Joins a robot's forearm to the reducer that rolls it.

- Datum: the reducer's seat on the elbow housing, x = 0, forward along the axis. The housing's face is 174 mm across.
- Fixed parts: the reducer's flange, 147 mm in diameter to x = 11, with M5 heads on a 134 mm circle to x = 16, and its case of 122 mm to x = 21.
- Turning output: 97 mm in diameter, face at x = 25, twelve M5 threads on a 72 mm circle.
- Forearm: flange of 168 mm at x = 58, spigot of 110 mm, 5 long, and eight M8 screws on a 148 mm circle, in pairs 30° apart, each pair centred 45° from the vertical. A 6 mm dowel on top, at radius 72, clocks it.
- A cable sleeve of 34 mm passes through the middle. Its flange is 58 mm, with three M3 on a 47 mm circle.
- For zeroing, a gauge needs a 5 mm hole on top at x = 34.
- Loads: 216 N m of torque, 750 N m of bending at the elbow drive's peak.
- Splashes and dust. 600 a year.

The output's screws lie on 72 mm and the forearm's on 148, so one piece has to step between them. All its faces are round, so it is turned from 6061-T6 bar, drilled in a jig and painted.

The ring is 170 mm across and runs from x = 1.5 to 58. At the back it is a cup of 158 mm that covers the fixed flange with 5.5 mm to spare all round; its floor clears the fixed case by 1 mm. The 1.5 mm gap to the housing is the running clearance.

A web 12 mm thick sits on the output's face, centred by a 97 mm bore 3 mm deep. In front a 110 mm bore takes the forearm's spigot and gives a key free access to the twelve M5 before the forearm goes on.

At 8 kN each and a friction of 0.12, those screws slip at 12 × 8,000 × 0.12 × 0.036 = 415 N m, against 216. Bending adds 4 × 750 / (12 × 0.072) = 3.5 kN to the worst one, under half its preload.

The part in build123d (millimetres):

```python
"""J4 ring.

The axis is z, forward, and +y is up; the reducer's seat, x = 0 in the brief, lies at z = 201.
J1 to J6 are the robot's joints, from its base to the tool. The helpers are shared, and bring some sizes of its other parts with them.
"""

import math
from dataclasses import dataclass, replace
from build123d import *

WAYS = {"+X": (1, 0, 0), "-X": (-1, 0, 0), "+Y": (0, 1, 0), "-Y": (0, -1, 0), "+Z": (0, 0, 1), "-Z": (0, 0, -1)}
PITCH = {3: 0.5, 4: 0.7, 5: 0.8, 6: 1, 8: 1.25, 10: 1.5, 12: 1.75}  # ISO 261, coarse
CLEARANCE = {3: 3.4, 4: 4.5, 5: 5.5, 6: 6.6, 8: 9, 10: 11, 12: 13.5}  # ISO 273, medium
CAP_HEAD = {3: (5.5, 2.5), 4: (7, 3), 5: (8.5, 4), 6: (10, 5), 8: (13, 6), 10: (16, 8), 12: (18, 10)}  # ISO 4762: head, key
BONDED_SEAL = (3.6, 7.5, 1)  # bore, diameter, thickness: under the M3 screws that pass an outer wall
WASHER = {4: (4.3, 8, 1), 5: (5.3, 10, 1), 8: (8.4, 16, 1.6), 10: (10.5, 20, 2)}  # bore, diameter, thickness: ISO 7089, and DIN 6798 A at the earth screws
LARGE_DRILL = 13  # above it, drills come in half millimetres
REAMER_SHORT = 1  # of the drill's cone
HOME = Location()


def spot(way, x=0, y=0, z=0):
    """A place on a face that looks that way."""
    return Location(Plane((x, y, z), x_dir=WAYS["+Y" if "X" in way else "+X"], z_dir=WAYS[way]))


def polar(r, angle, centre=(0, 0)):
    return centre[0] + r * math.cos(math.radians(angle)), centre[1] + r * math.sin(math.radians(angle))


def spaced(count, first=0):
    return [first + k * 360 / count for k in range(count)]


def spots(way, level, points):
    """Places on one face; the points are its other two coordinates, in the order x, y, z."""
    k = "XYZ".index(way[1])
    return [spot(way, *p[:k], level, *p[k:]) for p in points]


def bolt_circle(way, level, d, angles, centre=(0, 0)):
    return spots(way, level, [polar(d / 2, a, centre) for a in angles])


@dataclass(frozen=True)
class Seat:
    """A round machined face or bore: its floor lies at `at`, and it is clear for `height` above."""
    name: str
    at: Location
    d: float
    height: float
    lead: float = 0  # lead-in chamfer of a bore that fits, H7


@dataclass(frozen=True)
class Flat:
    """An oblong machined face."""
    name: str
    at: Location
    length: float
    width: float
    height: float
    corner: float = 10  # radius that the end mill leaves


@dataclass(frozen=True)
class Holes:
    """Drilled holes, with a thread, or with a spot face or counterbore `sink` high above their mouths."""
    name: str
    at: list
    d: float
    depth: float
    thread: float = 0
    pitch: float = 0
    thread_depth: float = 0
    sink_d: float = 0
    sink: float = 0
    point: float = 140  # of the drill
    reamed: bool = False  # H7

    def drilled(self):
        """The drill leaves stock for a reamer."""
        return round(self.d - (0.5 if self.d > LARGE_DRILL else 0.2), 1) if self.reamed else self.d

    def tip(self):
        return self.drilled() / 2 / math.tan(math.radians(self.point / 2))

    def threads(self):
        return [{"male": False, "d": self.thread, "pitch": self.pitch, "from": tuple(p.position), "to": tuple((p * Pos(Z=-self.thread_depth)).position)} for p in self.at]


def tapped_holes(name, at, size, depth, pitch=None, **sink):
    pitch = pitch or PITCH[size]
    return Holes(name, at, round(size - pitch + 0.01, 1), depth + math.ceil(2.5 * pitch), size, pitch, depth, **sink)


@dataclass(frozen=True)
class Screws:
    """Socket screws whose heads bear at `at`, in the frame of their body, and which clamp `grip`, their washers included."""
    name: str
    body: str
    size: int
    length: int
    grip: float
    at: list
    finish: str = "zinc steel"
    washer: bool = False

    def seats(self):
        return [p * Pos(Z=-WASHER[self.size][2]) for p in self.at] if self.washer else self.at

    def clear(self, place=HOME, sink=0, sink_d=0, behind=False):
        mouths = [p * spot("-Z", z=-self.grip) for p in self.at] if behind else self.seats()
        bearing = WASHER[self.size][1] if self.washer else CAP_HEAD[self.size][0]
        return Holes(self.name, [place.inverse() * p for p in mouths], CLEARANCE[self.size], self.grip + 1, sink_d=sink_d or bearing + 2, sink=sink)

    def under_seals(self):
        return replace(self, grip=self.grip - BONDED_SEAL[2], at=[p * Pos(Z=-BONDED_SEAL[2]) for p in self.at])

    def tapped(self, place=HOME, depth=0, **sink):
        depth = depth or math.ceil(self.length - self.grip + 1.6 * PITCH[self.size])
        return tapped_holes(self.name, [place.inverse() * p * Pos(Z=-self.grip) for p in self.at], self.size, depth, **sink)


@dataclass(frozen=True)
class Dowel:
    """A parallel pin that clocks a flange: `at` lies in the joint, in the frame of its body, and looks out of the piece that it is pressed into."""
    name: str
    body: str
    piece: str
    d: int
    length: int
    at: Location

    def hole(self, place=HOME):
        return Holes(self.name, [place.inverse() * self.at], self.d, self.length / 2 + 2, reamed=True)

    def mate(self, place=HOME):
        return replace(self, at=self.at * Rot(X=180)).hole(place)

    def slot(self, place=HOME):
        """In place of the mating hole, along the flange's radius: the pilot centres, and the pin only clocks."""
        depth = self.length / 2 + 1
        return Flat(f"slot of the {self.name}", place.inverse() * self.at * spot("-Z", z=depth), self.d + 2 * DOWEL_ROOM, self.d + SLIP, depth, DOWEL_CORNER[self.d])


@dataclass(frozen=True)
class Steps:
    """A turned shape that begins at `start`: (diameter, where it ends) for each step outside and inside."""
    start: float
    outside: list
    inside: list = ()
    edge: float = 0.5  # chamfer on every outer corner

    def line(self, inner=False):
        """The (diameter, z) corners of the outside or of the bore."""
        steps, way, z, points = self.inside if inner else self.outside, -1 if inner else 1, self.start, []
        for k, (d, end) in enumerate(steps):
            before, after = (j not in range(len(steps)) or way * (d - steps[j][0]) > 2 * self.edge for j in (k - 1, k + 1))
            points += [(d - 2 * way * self.edge, z), (d, z + self.edge)] if before else [(d, z)]
            points += [(d, end - self.edge), (d - 2 * way * self.edge, end)] if after else [(d, end)]
            z = end
        return points or [(0, self.start), (0, self.outside[-1][1])]

    def section(self):
        return self.line() + self.line(inner=True)[::-1]


SHOULDER_X, SHOULDER_Z = 190, 398  # J2 from J1 and from the floor
ARM_LENGTH = 600  # J2 to J3
ELBOW_RISE = 95  # J3 to the line of J4
SHOULDER = (SHOULDER_X, SHOULDER_Z)
ALONG_X = spot("+X")
HEAVY_SHEET = 3.04
SLIP = 0.04
DOWEL_ROOM, DOWEL_CORNER = 1, {4: 1.7, 8: 3.3}  # room at each end of a dowel's slot, and the radius that the end mill leaves
TUNNEL_TOP = 114
TUNNEL_WALL = 8
TURRET_UNDER = 180
CHEEK_NEAR = -57
ZERO_LUG_ANGLE = 99
ZERO_PIN, GAUGE_PIN, GAUGE_SPAN = 8, 5, 40
J1_ZERO_AT, J1_ZERO_EAR, J2_ZERO_R = (-30, 167), (26, 28), 137
ARM_LUG_Y = -62


@dataclass(frozen=True)
class Hub:
    """An end of the lower arm; levels are y."""
    x: float
    d: float
    recess: float
    boss: float
    floor: float
    pocket: float
    seat: float
    relief: float  # diameter of the grease room in its middle
    skirt: list  # (diameter, y) of the hollow that covers the reducer
    clusters: list
    outer: tuple  # radius, and angles of a cluster's screws
    inner: tuple

    def screws(self, row):
        return [p for c in self.clusters for p in bolt_circle("-Y", self.pocket - HEAVY_SHEET, 2 * row[0], [c + a for a in row[1]], (self.x, 0))]

    def plates(self):
        return [spot("-Y", self.x, self.pocket) * Rot(Z=c) for c in self.clusters]


ELBOW_HUB = Hub(ARM_LENGTH, 184, 162, 46, floor=-139, pocket=-133, seat=-121, relief=68, skirt=[(171, -94), (170, -103), (146, -105), (144, -114)],
                clusters=spaced(3), outer=(54, [-24, 0, 24]), inner=(45, [-8, 8]))
ELBOW_BELLY = 124
J4_BOSS_D, J4_SEAT_X = 174, 201
ELBOW_LUG_ANGLES = (17, 146)
J3_ZERO_Y = -90  # in the rear lug
J4_RING = Steps(202.5, [(170, 259)], [(158, 223), (97, 226), (34, 238), (110, 259)], edge=0.8)
ROOT_X = 259
ROOT_CIRCLE = 148
PAIR_ANGLE = 15
FLANGE_ANGLES = [a + side * PAIR_ANGLE for a in spaced(4, 45) for side in (-1, 1)]
CHEEK_R = 64
FAR_WEB = 86
HAND_FRONT = 77
HAND_D = 102
HAND_HUB = (118, 46, 74)
J4_RING_SCREWS = Screws("J4 ring screw", "forearm", 5, 20, 12, bolt_circle("+X", 238, 72, spaced(12)))
J4_SLEEVE_SCREWS = Screws("J4 sleeve screw", "forearm", 3, 10, 4, bolt_circle("+X", 242, 47, spaced(3)))
ROOT_SCREWS = Screws("Forearm screw", "forearm", 8, 45, 30, bolt_circle("+X", ROOT_X + 30, ROOT_CIRCLE, FLANGE_ANGLES), washer=True)
ROOT_DOWEL = Dowel("Forearm dowel", "forearm", "J4 ring", 6, 16, spot("+X", ROOT_X, 0, 72))


def zero_hole(at, depth, d=ZERO_PIN):
    return Holes("Zero pin", [at], d, depth, reamed=True)


ZERO_HOLES = {
    "Base": [zero_hole(Pos(*J1_ZERO_AT, TUNNEL_TOP), TUNNEL_WALL + 3)],
    "Turret": [zero_hole(spot("-Z", *J1_ZERO_AT, TURRET_UNDER), J1_ZERO_EAR[1] + 1), zero_hole(*bolt_circle("-Y", CHEEK_NEAR + 1, 2 * J2_ZERO_R, [ZERO_LUG_ANGLE], SHOULDER), 1 - CHEEK_NEAR)],
    "Lower arm": [zero_hole(*bolt_circle("+Y", ARM_LUG_Y, 2 * J2_ZERO_R, [ZERO_LUG_ANGLE - 90]), 14),
                  zero_hole(spot("-Y", ARM_LENGTH, J3_ZERO_Y - GAUGE_SPAN) * Rot(Z=ELBOW_LUG_ANGLES[1] - 90) * spot("+X", ELBOW_HUB.d / 2), 10, GAUGE_PIN)],
    "Elbow housing": [replace(zero_hole(spot("-Y", 0, J3_ZERO_Y) * Rot(Z=ELBOW_LUG_ANGLES[1]) * spot("+X", ELBOW_BELLY), 10, GAUGE_PIN), point=118),
                      zero_hole(Pos(J4_SEAT_X - 6, 0, ELBOW_RISE + J4_BOSS_D / 2), 9, GAUGE_PIN)],
    "J4 ring": [zero_hole(ALONG_X.inverse() * Pos(J4_SEAT_X - 6 + GAUGE_SPAN, 0, J4_RING.outside[0][0] / 2), 9, GAUGE_PIN)],
    "Fork": [zero_hole(Pos(0, FAR_WEB + 8, CHEEK_R), 7, GAUGE_PIN)],
    "Hand": [zero_hole(Pos(0, FAR_WEB + 8 - GAUGE_SPAN, HAND_HUB[0] / 2), 9, GAUGE_PIN), zero_hole(spot("+Y", HAND_FRONT - 7, HAND_D / 2), 9, GAUGE_PIN)],
}
CUT = Mode.SUBTRACT


def turned(points, at=HOME, mode=Mode.ADD, blends=()):
    """Revolves (diameter, z) points about the z of `at`; blends are (point, radius)."""
    with BuildSketch(Plane(at * Rot(X=90))) as section:
        Polygon(*[(d / 2, z) for d, z in points], align=None)
        for (d, z), radius in blends:
            fillet(section.vertices().sort_by_distance((d / 2, z, 0))[0], radius)
    revolve(section.sketch, Axis(at), mode=mode)


def slab(at, size, z0, z1, corner, mode=Mode.ADD, taper=0):
    """A rounded rectangle about `at`, extruded from z0 to z1."""
    with BuildSketch(Plane(at).offset(z0)) as plan:
        RectangleRounded(*size, corner)
    extrude(plan.sketch, z1 - z0, taper=taper, mode=mode)


def machine(*features):
    """Cuts seats, flats and holes."""
    for f in features:
        if isinstance(f, Flat):
            slab(f.at, (f.length, f.width), 0, f.height, f.corner, CUT)
        elif isinstance(f, Seat):
            mouth = [(f.d, f.height - f.lead), (f.d + 2 * f.lead, f.height)] if f.lead else [(f.d, f.height)]
            turned([(0, 0), (f.d, 0), *mouth, (0, f.height)], f.at, CUT)
        else:
            top = [(0, f.sink), (f.sink_d, f.sink), (f.sink_d, 0)] if f.sink else [(0, 0)]
            d, depth = (f.thread, f.thread_depth) if f.thread else (f.d, f.depth - REAMER_SHORT)
            core = f.drilled() if f.d > LARGE_DRILL else f.d
            upper = [(d, 0), (d, -depth), (core, -depth)] if core < d else [(d, 0)]
            with BuildPart(mode=Mode.PRIVATE) as drill:
                turned([*top, *upper, (core, -f.depth), (0, -f.depth - f.tip())])
            with Locations(*f.at):
                add(drill.part, mode=CUT)


def turned_piece(steps, *holes):
    with BuildPart() as piece:
        turned(steps.section())
        machine(*holes)
    return piece.part


J4_RING_HOLES = [J4_RING_SCREWS.clear(ALONG_X), J4_SLEEVE_SCREWS.tapped(ALONG_X), ROOT_SCREWS.tapped(ALONG_X), ROOT_DOWEL.hole(ALONG_X), *ZERO_HOLES["J4 ring"]]

result = turned_piece(J4_RING, *J4_RING_HOLES)
```
